An oil filter wrench grips the can with three identical arms, swung by a central pinion. Datum: the arm's pivot and the mid-plane between two plates 5.15 mm apart.

- Turn on a 4.8 mm rivet shoulder.
- Mesh with the pinion, 28 mm away: 9 teeth, module 2.5, 25 degrees, shift 0.2, tip radius 14.25 mm. The other pivots lie 120 degrees round it.
- Pass the plates (2.66 mm thick, rim radius 26.25 mm, the rim's edge toward the arm rounded to 0.8 mm, with 5 mm ears at the pivots) and grip cans of 60 to 95 mm, 15 to 35 mm above the mid-plane.
- Stay within 15 mm of the can's side.
- Stop before the mesh runs out.
- Hold a soft cap with an 11.4 mm deep pocket and 1.5 mm walls, fitted either way round.
- Bear 1.4 kN outward, 23.4 mm up, and 19 N m from the pinion.
- Resist oil and damp; 150,000 a year.

A flat sickle with its end bent up into a leg does this in one piece of 4.76 mm C45 strip. The neck decides the steel: 1,400 N × 23.4 mm on a section 11.7 mm wide gives 740 MPa in bending alone, so the arm is hardened. The bend has a 7.2 mm inside radius against cracking, and leans the leg in by 5 degrees to allow for spring.

Three teeth cover the 45 degree swing. Next to them an uncut heel meets a pinion tooth when open and the next arm when shut.

The arm is blanked with stock on the teeth, which is shaved off after bending. Only 1.5 mm of metal lies behind the 5 mm pivot hole, too little to punch, so it is drilled and reamed.

The leg's gripping corner is rounded to 4 mm to spare the cap, and so is the opposite one, so the cap fits both ways. A 0.4 mm barb on the idle edge holds it. Paint guards against rust.

The model, in CadQuery:

```python
"""Jaw arm, leg up: the pivot is at x = y = 0, the underside at z = 0 and the mid-plane between the plates at z = ARM_T / 2."""

from math import acos, cos, degrees, hypot, pi, radians, sin, tan
import cadquery as cq

MODULE = 2.5
PRESSURE_ANGLE = 25  # with the shift, keeps the pinion free of undercut
BACKLASH = 0.3  # off the sectors' teeth
WHEEL_TEETH = 13
SECTOR_TEETH = 3  # the first is one with the arm and has only one flank
SECTOR_AT = 78.5  # the middle tooth, from the arm's length
SECTOR_FILLET = 1.25
TIP_FILLET = 0.4
ARM_T = 4.76  # 3/16 in
PIVOT_D = 5
EYE_R = 4
LEG_X = 41  # the leg's inner face, at the bend
LEG_Y = 14.9
LEG_L = 18.1  # from the bend to the tip
TOE_IN = 5  # the legs spring nearly upright under the full torque
BEND_R = 7.2  # C45 cracks in a tighter bend
BEND_K = 0.43
NECK_W = 12
TIP_W = 13
TIP_CORNER = 2  # leads the cap on
CROWN_R = 4  # rounds the edge that presses the cap on the can
CROWN_W = 2.5
BARB_H = 0.4  # on the leg's idle edge, to keep the cap on
BARB_AT = 4  # from the cap's mouth
BARB_L = 4  # its ramp
BEND_X = LEG_X - BEND_R
BEND_ANGLE = 90 + TOE_IN
BEND_L = radians(BEND_ANGLE) * (BEND_R + BEND_K * ARM_T)
BACK = [(0, -EYE_R), (22, -1.1), (BEND_X, 4.6)]
HOLLOW = [(11.4, 13.5), (20.5, 11.6), (28, 13.6)]  # the concave edge, which clears the pinion
THROAT = (BEND_X, 16.3)
HEEL_R = 13.9  # meets a pinion tooth when open and the next arm when shut
HEEL_AT = 127
CAP_L = 13
CAP_END = 1.6
POCKET_L = CAP_L - CAP_END
MOUTH_X = BEND_X + BEND_L + LEG_L - POCKET_L  # where the cap's mouth lies on the flat blank


def polar(radius, angle):
    return (radius * cos(radians(angle)), radius * sin(radians(angle)))


def tip_radius(teeth, shift=0):
    return MODULE * (teeth / 2 + shift + 1)


def root_radius(teeth, shift=0):
    return MODULE * (teeth / 2 + shift - 1.25)


def tooth(teeth, shift=0, thinning=0, stock=0):
    """One involute tooth along +x, with radial flanks from the base circle to below the root."""
    pressure = radians(PRESSURE_ANGLE)
    base, tip = MODULE * teeth / 2 * cos(pressure), tip_radius(teeth, shift) + stock
    half = (pi / 2 + 2 * shift * tan(pressure) - thinning / MODULE) / teeth + tan(pressure) - pressure + stock / base
    rolls = [0, 0.7 * acos(base / tip), acos(base / tip)]
    flank = [polar(base / cos(a), degrees(half - tan(a) + a)) for a in rolls]
    mirrored = [(x, -y) for x, y in flank]
    return (
        cq.Workplane("XY")
        .moveTo(0, 0)
        .lineTo(*flank[0])
        .threePointArc(flank[1], flank[2])
        .threePointArc((tip, 0), mirrored[2])
        .threePointArc(mirrored[1], mirrored[0])
        .close()
        .extrude(ARM_T)
    )


def at_radius(radius):
    return lambda edge: abs(hypot(edge.Center().x, edge.Center().y) - radius) < 0.01


def arm_blank(stock=0):
    """The arm before its leg is bent up; as blanked, its teeth carry stock for shaving."""
    root, pitch = root_radius(WHEEL_TEETH) + stock, 360 / WHEEL_TEETH
    first = SECTOR_AT - pitch * (SECTOR_TEETH - 1) / 2
    last = first + pitch * (SECTOR_TEETH - 1)
    neck, barb, end = BEND_X + BEND_L, MOUTH_X + BARB_AT, MOUTH_X + POCKET_L
    idle, gripping = LEG_Y - TIP_W / 2, LEG_Y + TIP_W / 2
    leg = [(neck, LEG_Y - NECK_W / 2), (MOUTH_X, idle), (barb - BARB_H, idle), (barb, idle - BARB_H),
           (barb + BARB_L, idle), (end, idle), (end, gripping), (MOUTH_X, gripping), (neck, LEG_Y + NECK_W / 2)]
    heel = [polar(MODULE * WHEEL_TEETH / 2 + stock, last), polar(HEEL_R, HEEL_AT)]
    spine_end = HEEL_AT + degrees(acos(EYE_R / HEEL_R))
    blank = (
        cq.Workplane("XY")
        .moveTo(*BACK[0])
        .threePointArc(BACK[1], BACK[2])
        .tangentArcPoint(leg[0], relative=False)
        .polyline(leg)
        .moveTo(*HOLLOW[2])
        .lineTo(*THROAT)
        .tangentArcPoint(leg[-1], relative=False)
        .moveTo(*HOLLOW[2])
        .lineTo(*HOLLOW[0])
        .lineTo(*polar(root, first))
        .threePointArc(polar(root, SECTOR_AT), polar(root, last))
        .lineTo(*heel[0])
        .lineTo(*heel[1])
        .lineTo(*polar(EYE_R, spine_end))
        .threePointArc(polar(EYE_R, (spine_end + 270) / 2), BACK[0])
        .wire()
        .extrude(ARM_T)
    )
    sector_tooth = tooth(WHEEL_TEETH, thinning=BACKLASH, stock=stock)
    for i in range(SECTOR_TEETH):
        blank = blank.union(sector_tooth.rotate((0, 0, 0), (0, 0, 1), first + i * pitch))
    hollow = cq.Edge.makeThreePointArc(*[cq.Vector(x, y, 0) for x, y in HOLLOW])
    center = hollow.arcCenter()
    blank = blank.cut(cq.Workplane("XY").moveTo(center.x, center.y).circle(hollow.radius()).extrude(ARM_T))

    heel_corner = (0.6 * heel[0][0] + 0.4 * heel[1][0], 0.6 * heel[0][1] + 0.4 * heel[1][1], ARM_T / 2)
    blank = (
        blank.edges("|Z")
        .filter(at_radius(root))
        .add(blank.edges(cq.selectors.NearestToPointSelector(heel_corner)))
        .fillet(SECTOR_FILLET - stock)
    )
    blank = blank.edges("|Z").filter(at_radius(tip_radius(WHEEL_TEETH) + stock)).fillet(TIP_FILLET + stock)
    return blank.edges("|Z and >X").fillet(TIP_CORNER)


def bent(share):
    """Carries what lies that far into the bend from the flat blank round to its place."""
    axis = cq.Vector(BEND_X, 0, ARM_T + BEND_R)
    turn = cq.Location(axis, cq.Vector(0, 1, 0), -share * BEND_ANGLE)
    return turn * cq.Location(cq.Vector(-BEND_X - share * BEND_L, 0, -ARM_T - BEND_R))


def tip_corners(thickness, width):
    """What the crown takes off the leg's gripping corner, and off the opposite one, so that a cap fits either way round."""
    x, y = CROWN_R - thickness / 2, width / 2 - CROWN_W
    corner = (
        cq.Workplane("XY")
        .moveTo(x - CROWN_R, y)
        .threePointArc((x - CROWN_R * cos(pi / 4), y + CROWN_R * sin(pi / 4)), (x, y + CROWN_R))
        .lineTo(x - 2 * CROWN_R, y + CROWN_R)
        .lineTo(x - 2 * CROWN_R, y)
        .close()
        .extrude(CAP_L)
    )
    return corner.union(corner.rotate((0, 0, 0), (0, 0, 1), 180))


# the cap's place on the arm
MOUTH = (
    bent(1)
    * cq.Location(cq.Vector(MOUTH_X, LEG_Y, ARM_T / 2))
    * cq.Location(cq.Vector(0, 0, 0), cq.Vector(0, 1, 0), 90)
)

flat = arm_blank()
cuts = [(BEND_X + i / 6 * BEND_L, i / 6) for i in range(7)]
beyond = cq.Workplane("YZ").rect(100, 100).extrude(100)
palm = flat.cut(beyond.translate((cuts[0][0], 0, 0)))
leg = flat.intersect(beyond.translate((cuts[-1][0], 0, 0)))
bend = cq.Solid.makeLoft(
    [cq.Workplane("YZ", obj=flat.val()).section(x).wires().val().moved(bent(share)) for x, share in cuts]
)

arm = (
    palm.union(cq.Workplane(obj=bend))
    .union(cq.Workplane(obj=leg.val().moved(bent(1))))
    .cut(cq.Workplane(obj=tip_corners(ARM_T, TIP_W).val().moved(MOUTH)))
    .cut(cq.Workplane("XY").circle(PIVOT_D / 2).extrude(ARM_T))
)

result = arm
```
